A punch wheel needs an axle that also serves as its waste chute.

The wheel's hub is 8.6 mm wide with a 15 mm bore. Six 6 mm sockets open into that bore at mid-width, 60° apart, and each can deliver leather slugs up to 4.5 mm across. These must drop out at the sides of the tool without jamming when the wheel is turned.

Two cheeks carry the wheel. They are 1.5 mm thick and measure 12 mm over their outer faces, with a 16 mm hole in the near one and a 15 mm hole in the far one. The hub goes between them first, and the axle follows from the near side. Outside the near cheek, a spring tongue passes 10 mm from the axis. The load is 700 N across the axle, and the wheel must turn freely and stay in for good. Annual quantity 200,000; damp sheds.

If the hub turned on the axle, a slug half-way between them would lock the wheel. So I press the axle into the hub and let both turn in the cheeks. Its 15.06 mm seat grips the 15 mm bore, and the six 5.5 mm openings stay in line with the sockets.

It is turned from S235 tube with a 13 mm bore, then cross-drilled and zinc plated. The diameters step down from the near side, so it can be pushed through: a 15.9 mm journal, whose end is the shoulder against the hub, then the seat, then a 14.9 mm journal. Each cheek bears 350 N on about 22 mm², or 16 MPa.

An 18 mm rim keeps it in on the near side and clears the tongue by 1 mm. On the far side a lip only 0.45 mm thick is flared after fitting, thin so that it yields before the webs between the openings. Rim and lip stand 0.2 mm off the cheeks, so nothing is clamped.

The part in CadQuery (millimetres):

```python
"""Axle. flare and lip: how far the lip stands out, across the axis and along it. Before it is set it is straight and longer."""

import cadquery as cq

SHEET = 1.5
WIDTH, SIDE_PLAY = 12, 0.2
BORES = (4.5, 4, 3.5, 3, 2.5, 2)
INDEX = 360 / len(BORES)
PUNCH_ANGLES = [90 - i * INDEX for i in range(len(BORES))]
HUB_BORE = 15
HUB_WIDTH = WIDTH - 2 * (SHEET + SIDE_PLAY)
FIT = 0.1  # comes off the journals
NEAR_HOLE, FAR_HOLE = 16, HUB_BORE  # the cheeks' bearings
SEAT_D = HUB_BORE + 0.06  # press fit
AXLE_BORE, SLUG_HOLE = 13, 5.5
RIM_D, RIM_H, RIM_RS = 18, 1, (1.2, 0.7)
JOURNAL_END = WIDTH / 2 + SIDE_PLAY  # rim and lip stand clear of the cheeks
LIP_BORE, LIP_FLARE = 14, 1  # the thin lip is flared 45 degrees outside the far cheek

flare = LIP_FLARE
lip = LIP_FLARE

near, seat, far, bore = (NEAR_HOLE - FIT) / 2, SEAT_D / 2, (FAR_HOLE - FIT) / 2, AXLE_BORE / 2
shoulder, top, end = HUB_WIDTH / 2, JOURNAL_END + RIM_H, -JOURNAL_END - lip
axle = (
    cq.Workplane("XZ")
    .polyline([
        (bore, top), (RIM_D / 2, top), (RIM_D / 2, JOURNAL_END), (near, JOURNAL_END), (near, shoulder),  # rim, near journal
        (seat, shoulder), (seat, 0.3 - shoulder), (far, -shoulder), (far, -JOURNAL_END),  # seat with its lead-in, far journal
        (far + flare, end), (LIP_BORE / 2 + flare, end - flare / 4), (LIP_BORE / 2, -JOURNAL_END - flare / 4),  # lip
        (LIP_BORE / 2, 0.5 - JOURNAL_END), (bore, 1 - JOURNAL_END),
    ])
    .close()
    .revolve(360, (0, 0, 0), (0, 1, 0))
    .faces(">Z").edges(cq.selectors.RadiusNthSelector(0)).fillet(RIM_RS[0])
    .faces(">Z").edges(cq.selectors.RadiusNthSelector(-1)).fillet(RIM_RS[1])
)

slug = cq.Workplane("YZ", origin=(seat, 0, 0)).circle(SLUG_HOLE / 2).extrude(-2)
for angle in PUNCH_ANGLES:
    axle = axle.cut(slug.rotate((0, 0, 0), (0, 0, 1), angle))

result = axle
```
